The top of a robot's plastic cover rests on rubber at its right-hand side, out beyond the steel post that has to carry it. Please bridge the two.

From the rubber mount's vertical axis, x outward and y forward, the post's flat top spans x = -92 to -52 and y = -78 to -28. It has M10 threads at (-72, -65) and (-72, -41). The cover's inner skin lies 25 mm above the post's top. The mount is 25 mm in diameter and 20 mm high, with an M6 stud 15 mm long pointing down, and should be squeezed by about 1 mm. Below the mount there is free room. A hand pressing on the cover puts 300 N on it. Yearly need: 150.

The height settles the thickness. Of the 25 mm between post and skin, the squeezed rubber takes 19 and leaves 6. A flat 6 mm plate bolted on the post therefore puts the mount at the right level with no packing or fold.

It is 103 x 98 mm of S235, laser-cut. Two 11 mm holes take the M10 screws, and an M6 thread through the plate takes the stud, whose end hangs free below. The outer edge runs 16 mm past the mount's axis, so the whole rubber is supported.

The mount overhangs the post by 52 mm: 300 N x 52 mm = 15.6 N m. On a section 98 x 6 mm that is about 27 MPa. Two screws 24 mm apart also stop the plate from turning on the post.

The model, in CadQuery:

```python
"""Right mount plate."""

import cadquery as cq

CLEAR = {3: 3.2, 4: 4.5, 5: 5.5, 6: 6.6, 8: 9, 10: 11, 12: 13.5}
FRAME_HALF = 212
POST = (40, 50)
POST_FACE = -315
POST_SHOULDER = 3
POST_ENDS = (10, 34)
LIFT_RAIL_X = FRAME_HALF - POST[0] / 2
SHROUD_MID = 32
TOP_MOUNT_HALF, TOP_MOUNT_Y, MOUNT, MOUNT_PLATE_T = 232, -240, (25, 20, 6, 15), 6
RIB_Y = POST_FACE - POST_SHOULDER


def post_screws(side):
    """In plan, at either end of a post."""
    return [(side * LIFT_RAIL_X, POST_FACE + y) for y in POST_ENDS]


side = 1

x = SHROUD_MID + side * TOP_MOUNT_HALF
inner, outer = side * (FRAME_HALF - POST[0] + 5) - x, side * max(FRAME_HALF + 5 - side * x, 16)
back = RIB_Y - TOP_MOUNT_Y

plate = (
    cq.Workplane("XY")
    .moveTo((inner + outer) / 2, (back + 20) / 2)
    .rect(outer - inner, 20 - back)
    .extrude(MOUNT_PLATE_T)
    .edges("|Z")
    .fillet(5)
    .faces(">Z")
    .workplane(origin=(0, 0, 0))
    .pushPoints([(0, 0)])
    .hole(MOUNT[2])  # a thread at its major diameter
    .pushPoints([(px - x, py - TOP_MOUNT_Y) for px, py in post_screws(side)])
    .hole(CLEAR[10])
)

result = plate
```
